A motor lead, 7 mm thick, lies in an open duct in a base plate. A guide carriage comes down over it and must never touch it. Please design what keeps the lead down.

Measured from the housing's front (x) and middle plane (y), the duct runs from x 170 to 280 and from y 35 to 47, and is 10 mm deep. The carriage covers x 220 to 254 and stops 9.8 mm above the base at worst. A wall rises at y 54. The base has two M3 threads, at (222, 30.5) and (250, 30.5). The lead must still be able to leave the duct at both ends.

No load but the lead's own springiness. Quantity: 150 a year.

A flat plate is enough, because the lead only pushes up by its own stiffness. I cut it by laser from 2 mm 5052 sheet, with no bends and no tooling.

It measures 49 x 25 mm and runs from x 206 to 255, so it covers the whole width of the carriage. The rest of the duct stays open for the lead to rise out. Across, it reaches from y 26 to 51: it rests on the base on both sides of the duct and stays 3 mm off the wall.

Two 3.4 mm holes match the threads. Button-head M3 screws bring the height to 3.7 mm, which leaves about 6 mm under the carriage. The corners are rounded to 2 mm.

The model, in CadQuery:

```python
"""Duct cover."""

import cadquery as cq


def grid(us, vs):
    return [(u, v) for u in us for v in vs]


CLEAR = {2: 2.4, 3: 3.4, 4: 4.5, 5: 5.5, 6: 6.6, 8: 9}
BASE_R = 2
DUCT_COVER_X, DUCT_COVER_Y, DUCT_COVER_T, DUCT_SCREWS = (206, 255), (26, 51), 2, grid((222, 250), [30.5])

cover = (
    cq.Workplane("XY")
    .moveTo(sum(DUCT_COVER_X) / 2, sum(DUCT_COVER_Y) / 2)
    .rect(DUCT_COVER_X[1] - DUCT_COVER_X[0], DUCT_COVER_Y[1] - DUCT_COVER_Y[0])
    .extrude(DUCT_COVER_T)
    .edges("|Z")
    .fillet(BASE_R)
    .faces(">Z")
    .workplane(origin=(0, 0, 0))
    .pushPoints(DUCT_SCREWS)
    .hole(CLEAR[3])
)

result = cover
```
